This panel is the seat of a small robot chair and the lid of the box below it. Datum: middle of the front edge, underside; x across, y to the rear.
- It covers a box 305 wide and 254 deep, whose side walls are 12 thick and flush with its sides.
- Armrest posts 20 square stand on the front corners, centred at x ±142.5, y 10. Lifting the chair by an armrest pulls up to 80 N on a post, and the posts must not turn.
- A backrest 6 thick stands against the rear edge, with uprights 12 thick behind it at x ±137.5.
- A buzzer at each end of the front edge has a screw lug at x ±120.
- A doll of 1 kg sits on it.
- Quantity: 30 a year, used indoors.

A 1 kg doll hardly loads the panel. It is 12 mm plywood because the backrest, uprights and buzzers are all screwed into its edges.

The posts are pulled upward, so their screws come from below. Each has a 5.3 mm hole with a 10.2 mm countersink, and the head bears on the panel itself. One screw would let a square post turn, so a 4 mm dowel hole sits 5.5 mm inward and 5.5 mm rearward of each.

Six countersunk 3 mm screws go down into the walls, with four dowel holes underneath to place the panel first. The face dowel holes stop at 8 mm and so don't break through.

The rear edge takes three backrest screws, two dowels and two 20 mm pilots for the uprights' longer screws. The panel is routed from the top; post holes, dowel holes and edges are drilled in a jig.

The model, in CadQuery:

```python
"""Seat."""

import cadquery as cq

WIDTH = 305
DEPTH = 254
PLY = 12
SIDE = WIDTH / 2
WALL_X = SIDE - PLY / 2
WALL_SCREW_Y = (50, 105, 160)
REAR_SCREW_X = (-75, 0, 75)
CLEAR_3, SINK_3, PILOT = 3.2, 6.2, 2
CLEAR_5 = 5.3
SINK_5 = 10.2
END_PILOT = 20
SHORT_PILOT = 12
DOWEL_D = 4
FACE_DEPTH = 8
EDGE_DEPTH = 15
WALL_DOWEL_Y = (75, 135)
BACK_DOWEL_X = 105
POST_DOWEL = 5.5
POST = 20
POST_X, POST_Y = SIDE - POST / 2, POST / 2
ARM_WIDTH = 30
UPRIGHT_X = SIDE - ARM_WIDTH / 2
BUZZER_X = 140
BUZZER_LUG = 20
BUZZER_PILOT = 9

SIDES = (-1, 1)
WALL_SCREWS = [(s * WALL_X, y) for s in SIDES for y in WALL_SCREW_Y]
POST_SCREWS = [(s * POST_X, POST_Y) for s in SIDES]
WALL_DOWELS = [(s * WALL_X, y) for s in SIDES for y in WALL_DOWEL_Y]
POST_DOWELS = [(s * (POST_X - POST_DOWEL), POST_Y + POST_DOWEL) for s in SIDES]

# Each workplane faces out of the seat; UNDER takes (y, x) and REAR takes (z, x)
TOP = cq.Workplane("XY", origin=(0, 0, PLY))
UNDER = cq.Workplane("YX")
FRONT = cq.Workplane("XZ")
REAR = cq.Workplane("ZX", origin=(0, DEPTH, 0))

seat = cq.Workplane("XY").box(WIDTH, DEPTH, PLY, centered=(True, False, False))

# Screw holes
seat = (
    seat.copyWorkplane(TOP)
    .pushPoints(WALL_SCREWS)
    .cskHole(CLEAR_3, SINK_3, 90)
    .copyWorkplane(UNDER)
    .pushPoints([(y, x) for x, y in POST_SCREWS])
    .cskHole(CLEAR_5, SINK_5, 90)
)

# Pilot holes in the edges
seat = (
    seat.copyWorkplane(REAR)
    .pushPoints([(PLY / 2, x) for x in REAR_SCREW_X])
    .hole(PILOT, SHORT_PILOT)
    .copyWorkplane(FRONT)
    .pushPoints([(s * (BUZZER_X - BUZZER_LUG), PLY / 2) for s in SIDES])
    .hole(PILOT, BUZZER_PILOT)
    .copyWorkplane(REAR)
    .pushPoints([(PLY / 2, s * UPRIGHT_X) for s in SIDES])
    .hole(PILOT, END_PILOT)
)

# Dowel holes
seat = (
    seat.copyWorkplane(UNDER)
    .pushPoints([(y, x) for x, y in WALL_DOWELS])
    .hole(DOWEL_D, FACE_DEPTH)
    .copyWorkplane(TOP)
    .pushPoints(POST_DOWELS)
    .hole(DOWEL_D, FACE_DEPTH)
    .copyWorkplane(REAR)
    .pushPoints([(PLY / 2, s * BACK_DOWEL_X) for s in SIDES])
    .hole(DOWEL_D, EDGE_DEPTH)
)

result = seat
```
